A battery latch is a flat lever that rocks on the battery's end wall. This part gives the lever its pivot. 240 a year are needed.

Heights are from the battery's underside, depths from the wall's outer face:
- The pivot is at height 66 mm, depth 2.9 mm. Two 2 mm slotted spring pins come in from the sides, pressed into the cheeks of a bracket 21.4 mm apart. Such a pin is 2.3 to 2.4 mm across when free. The bracket's crosspiece begins at height 70.5 mm.
- The lever's back is at depth 7 mm. Two M2.5 screws come through it at height 61.5 mm, 7.5 mm either side of the middle.
- The lever opens by 7.2°, its upper end towards the wall.
- A spring pushes the lever outward with 10 N at height 84 mm. With the battery off the aircraft, something must stop the lower end from swinging into the wall.

The part is a small block between the bracket's cheeks, carrying a cross bore and two threads. I mill it from 6061-T6: it is 21 mm wide, which leaves 0.2 mm a side, and 13.5 mm high.

The pivot bore is 2.5 mm. Past the cheeks the spring pins open towards 2.4 mm; in a 2.1 mm bore they would grip the block, and the latch might not spring back. At 2.5 mm at least 0.1 mm of play is left, and the block turns freely. The M2.5 threads sit 4.5 mm below the bore, with 2 mm of metal between the holes.

The block's back stands 0.9 mm off the wall. As the latch opens by 7.2°, the edge above the pivot moves in by about 0.4 mm and stays clear. A heel, 8 mm wide, reaches to 0.2 mm from the wall at the lower end. With the battery off the aircraft, the spring turns the latch until this heel touches. It then bears about 10 x 18 / 10 = 18 N.

CAD program (CadQuery, mm):

```python
"""Latch knuckle."""

import cadquery as cq

LATCH_Z = 7
LATCH_PIVOT = (66, 2.9)
LATCH_PIN = 2
KNUCKLE_SCREWS, KNUCKLE_HALF = [(-7.5, 61.5), (7.5, 61.5)], 10.5

knuckle = (
    cq.Workplane("XY", origin=(0, 56, 0.9))
    .box(2 * KNUCKLE_HALF, 69.5 - 56, LATCH_Z - 0.9, centered=(True, False, False))
    .edges("|Z")
    .fillet(2.2)
)

# heel: stops the latch while the battery is off
heel = cq.Workplane("XY", origin=(0, 56, 0.2)).box(8, 3, 0.9 - 0.2, centered=(True, False, False))
knuckle = knuckle.union(heel)

screws = cq.Workplane("XY").pushPoints(KNUCKLE_SCREWS).circle(2.5 / 2).extrude(LATCH_Z)
knuckle = knuckle.cut(screws)

# the spring pins open towards 2.4 past the cheeks
pivot = (
    cq.Workplane("YZ")
    .center(*LATCH_PIVOT)
    .circle((LATCH_PIN + 0.5) / 2)
    .extrude(KNUCKLE_HALF, both=True)
)
knuckle = knuckle.cut(pivot)

result = knuckle
```
